You have the spine of a powered exoskeleton, worn behind the back. Take heights from the lower tube's axis, depths backward from the plane of the back pad, and widths from the middle.

- Two 25.4 mm aluminium tubes run side to side, 22 mm deep, at heights 0 and 348. The lower carries the hips, the upper the arms.
- A pack 146 mm wide hangs behind on M4 screws at ±58, heights 39 and 271.
- The hip belt takes M4 screws at −45, 0 and 45. Its surface leans back 14° from a line 32 mm below the lower tube, and the screws lie 34 mm down it.
- Two gussets at ±57 will tie that surface to the lower tube.

The arms bend the spine with up to 59 N·m, and the belt pulls up to 220 N. It works in rain, and the wearer carries its weight. We build 40 a year.

The tubes are best welded in and the volume is 40, so I fold one 2 mm sheet of 5052-H32. It welds well and takes tight bends, and it needs no tool.

The sheet becomes a channel 156 mm wide with flanges 24 mm deep. Beside the windows its two flanged sides have about 590 mm³ of section modulus: 59,000 / 590 = 100 MPa, against a yield near 190. Round each tube the flange deepens to 42 mm, with a 25.7 mm hole for the weld. These ears run out in R30 below and R100 above, so the loaded edge has no notch. The welds soften the sheet to a yield near 90 MPa for some 25 mm round them. Where that zone ends above the lower tube, the flange is 27 mm deep and the two sides have about 730 mm³: 59,000 / 730 = 81 MPa. It holds, but with only a tenth to spare.

Four windows, 110 mm wide, lighten the web. The bars between them are 10 mm high, and the pack's screws sit at the ends of two of these. The lower end folds back 14° as a tab 124 mm wide for the belt, with two 26 mm lightening holes. Cut edges are broken 0.3 mm.

The part in CadQuery (millimetres):

```python
"""Back frame. x runs across from the middle, y backward and z up: the lower tube's axis lies at z = 513.85, and the back pad's plane at y = 126."""

import math
import cadquery as cq

HIP_Z = 394
TUBE_Y = 148
BEAM_Z = HIP_Z + 468
ARM_RISE, ARM_OFFSET = 20, 62  # they set the lower tube's height: a tube from each hip climbs backward to it at this angle, and passes so far over the hip's axis
FRAME_Y, FRAME_T, FRAME_HALF, FRAME_FLANGE, FRAME_EAR, FRAME_END = 126, 2, 78, 24, 42, 20
FRAME_TAPER, FRAME_BLENDS = 40, (30, 100)  # the upper ear runs out into the flange over this length; radii at the feet of the lower and the upper ear
FRAME_EDGE = 0.3
TAB_W, TAB_L, TAB_BELOW, TAB_HOLE_D, BELT_DOWN, BELT_TILT = 124, 53, 32, 26, 34, 14
WELD_GAP = 0.15
SLEEVE_D = 25.4
ARM_LINE = (TUBE_Y + ARM_OFFSET * math.sin(math.radians(ARM_RISE))) / math.cos(math.radians(ARM_RISE))
CROSS_Z = HIP_Z + ARM_OFFSET * math.cos(math.radians(ARM_RISE)) + ARM_LINE * math.sin(math.radians(ARM_RISE))
PACK_Z = HIP_Z + 150
PACK_H = 250
PACK_SCREWS = [(x, y) for x in (-58, 58) for y in (9, PACK_H - 9)]
BELT_SCREWS = (-45, 0, 45)
CLEARANCE = {2.5: 2.9, 3: 3.4, 4: 4.5, 5: 5.5, 6: 6.6}


def sin(angle):
    return math.sin(math.radians(angle))


def cos(angle):
    return math.cos(math.radians(angle))


def cut_edges(sheet, thickness):
    """Both edges of every cut face of a sheet-metal piece, but for its round holes."""
    across = lambda edge: abs(edge.Length() - thickness) < 0.001
    return [edge for face in sheet.faces().vals() if sum(map(across, face.Edges())) > 1 for edge in face.Edges() if not across(edge)]


FRAME_LOW, FRAME_HIGH = CROSS_Z - FRAME_END, BEAM_Z + FRAME_END
FRAME_WINDOWS = [(PACK_Z - 18, 40), (PACK_Z + 66, 108), (PACK_Z + 184, 108), (PACK_Z + 289, 82)]  # middle and height
FRAME_WINDOW_W, FRAME_WINDOW_R = 110, 14
TAB_HOLES = [((left + right) / 2, 4) for left, right in zip(BELT_SCREWS, BELT_SCREWS[1:])]  # they lighten the belt's tab: across, and up from its screws


def make_channel():
    """The web and its flanges, with an ear round each tube, blended into the flange."""
    low, high = CROSS_Z + FRAME_END, BEAM_Z - FRAME_END
    feet = [(FRAME_FLANGE, low + FRAME_EAR - FRAME_FLANGE), (FRAME_FLANGE, high - FRAME_TAPER)]
    outline = [(0, FRAME_LOW), (FRAME_EAR - 8, FRAME_LOW), (FRAME_EAR, FRAME_LOW + 8), (FRAME_EAR, low), *feet,
               (FRAME_EAR, high), (FRAME_EAR, FRAME_HIGH - 8), (FRAME_EAR - 8, FRAME_HIGH), (0, FRAME_HIGH)]
    channel = (
        cq.Workplane("YZ", origin=(-FRAME_HALF, FRAME_Y, 0))
        .polyline(outline).close()
        .extrude(2 * FRAME_HALF)
    )
    for (y, z), radius in zip(feet, FRAME_BLENDS):
        channel = channel.edges(cq.selectors.NearestToPointSelector((0, FRAME_Y + y, z))).fillet(radius)
    inside = (
        cq.Workplane("XY", origin=(0, FRAME_Y + FRAME_T, FRAME_LOW))
        .box(2 * (FRAME_HALF - FRAME_T), FRAME_EAR, FRAME_HIGH - FRAME_LOW, centered=(True, False, False))
        .edges("|Z and <Y").fillet(FRAME_T)
    )
    tubes = (
        cq.Workplane("YZ", origin=(-FRAME_HALF, 0, 0))
        .pushPoints([(TUBE_Y, CROSS_Z), (TUBE_Y, BEAM_Z)])
        .circle(SLEEVE_D / 2 + WELD_GAP)
        .extrude(2 * FRAME_HALF)
    )
    return channel.edges("|Z and <Y").fillet(2 * FRAME_T).cut(inside).cut(tubes)


def make_tab():
    """The belt's tab, bent backward below the web."""
    y, z = FRAME_Y + FRAME_T / 2, CROSS_Z - TAB_BELOW
    end_y, end_z = y + TAB_L * sin(BELT_TILT), z - TAB_L * cos(BELT_TILT)
    half = FRAME_T / 2
    miter = half * math.tan(math.radians(BELT_TILT / 2))
    front, back = (y - half, z - miter), (y + half, z + miter)
    return (
        cq.Workplane("YZ", origin=(-TAB_W / 2, 0, 0))
        .polyline([(y - half, FRAME_LOW), front,
                   (end_y - half * cos(BELT_TILT), end_z - half * sin(BELT_TILT)),
                   (end_y + half * cos(BELT_TILT), end_z + half * sin(BELT_TILT)),
                   back, (y + half, FRAME_LOW)])
        .close()
        .extrude(TAB_W)
        .edges(cq.selectors.NearestToPointSelector((0, *front))).fillet(2 * FRAME_T)
        .edges(cq.selectors.NearestToPointSelector((0, *back))).fillet(FRAME_T)
    )


def make_back_frame():
    frame = make_channel().union(make_tab())

    for z, height in FRAME_WINDOWS:
        window = (
            cq.Workplane("XZ", origin=(0, FRAME_Y, z))
            .rect(FRAME_WINDOW_W, height)
            .extrude(-FRAME_T)
            .edges("|Y").fillet(FRAME_WINDOW_R)
        )
        frame = frame.cut(window)

    pack_holes = (
        cq.Workplane("XZ", origin=(0, FRAME_Y, 0))
        .pushPoints([(x, PACK_Z + y) for x, y in PACK_SCREWS])
        .circle(CLEARANCE[4] / 2)
        .extrude(-FRAME_T)
    )
    # the tab's front face, at the belt's screws
    tab = cq.Plane(
        origin=(0,
                FRAME_Y + FRAME_T / 2 - FRAME_T / 2 * cos(BELT_TILT) + BELT_DOWN * sin(BELT_TILT),
                CROSS_Z - TAB_BELOW - FRAME_T / 2 * sin(BELT_TILT) - BELT_DOWN * cos(BELT_TILT)),
        xDir=(1, 0, 0),
        normal=(0, -cos(BELT_TILT), -sin(BELT_TILT)),
    )
    belt_holes = cq.Workplane(tab).pushPoints([(x, 0) for x in BELT_SCREWS]).circle(CLEARANCE[4] / 2).extrude(-FRAME_T)
    tab_holes = cq.Workplane(tab).pushPoints(TAB_HOLES).circle(TAB_HOLE_D / 2).extrude(-FRAME_T)
    frame = frame.cut(pack_holes).cut(belt_holes).cut(tab_holes)

    rims = frame.edges("%CIRCLE").filter(lambda edge: math.isclose(edge.radius(), TAB_HOLE_D / 2, abs_tol=1e-6)).vals()
    return frame.newObject([*cut_edges(frame, FRAME_T), *rims]).chamfer(FRAME_EDGE)


result = make_back_frame()
```
